A robot's tilting joint turns in a crossed roller bearing, and this part keeps the bearing's outer ring in its aluminium boss against 1.4 kN of thrust (70 kg at twice gravity). Taking the boss's face as datum, the ring is 80 mm across and stands 0.1 mm proud, its inner ring is 63.8 mm across and turns, and eight M4 threads lie on an 88.5 mm circle; a gear turns over the whole, with its web 4.6 mm above the datum, a 58 mm hub through the middle and a rim of 101 mm inside diameter all round. The space is wet with oil, and 1,500 wrists are built a year.

The gear's web leaves little height, so this is a flat ring, laser cut from 4 mm C45. Resting on the proud bearing ring, it ends 0.5 mm under the web. Screw heads can't stand up there: the holes are countersunk to 9 mm in a drilling jig, which takes 2.25 mm of the thickness.

The bore is 71 mm. It covers the outer ring over 4.5 mm and passes the turning inner ring by 3.6 mm all round. The outside is 99 mm, 1 mm inside the gear's rim, and leaves 0.75 mm beyond the countersinks.

Since the bearing ring stands 0.1 mm above the boss, the plate presses on the ring first and clamps it whatever its width within tolerance. Eight screws share the thrust at under 0.2 kN each.

The model, in CadQuery:

```python
"""Bearing retainer. It clamps the outer ring of the tilt's crossed roller bearing. Heights count from its underside, which lies on that ring, 0.1 above the boss's face."""

import math
import cadquery as cq

METRIC = {3: (0.5, 2.5, 3.4, 5.5, 2.5), 4: (0.7, 3.3, 4.5, 7, 3), 5: (0.8, 4.2, 5.5, 8.5, 4), 6: (1, 5, 6.6, 10, 5), 8: (1.25, 6.8, 9, 13, 6)}


def circle(radius, angles, centre=(0, 0)):
    return [(centre[0] + radius * math.cos(math.radians(a)), centre[1] + radius * math.sin(math.radians(a))) for a in angles]


RING_SHOULDER_D = 71  # it clears a crossed roller bearing's inner ring and rollers
RETAINER_D, RETAINER_T, RETAINER_SINK = 99, 4, 9
RETAINER_SCREWS, RETAINER_TAP = circle(44.25, [22.5 + 45 * k for k in range(8)]), (4, 9.5)

retainer = (
    cq.Workplane("XY")
    .circle(RETAINER_D / 2)
    .circle(RING_SHOULDER_D / 2)
    .extrude(RETAINER_T)
    .faces(">Z")
    .workplane(origin=(0, 0, RETAINER_T))
    .pushPoints(RETAINER_SCREWS)
    .cskHole(METRIC[RETAINER_TAP[0]][2], RETAINER_SINK, 90)
)

result = retainer
```
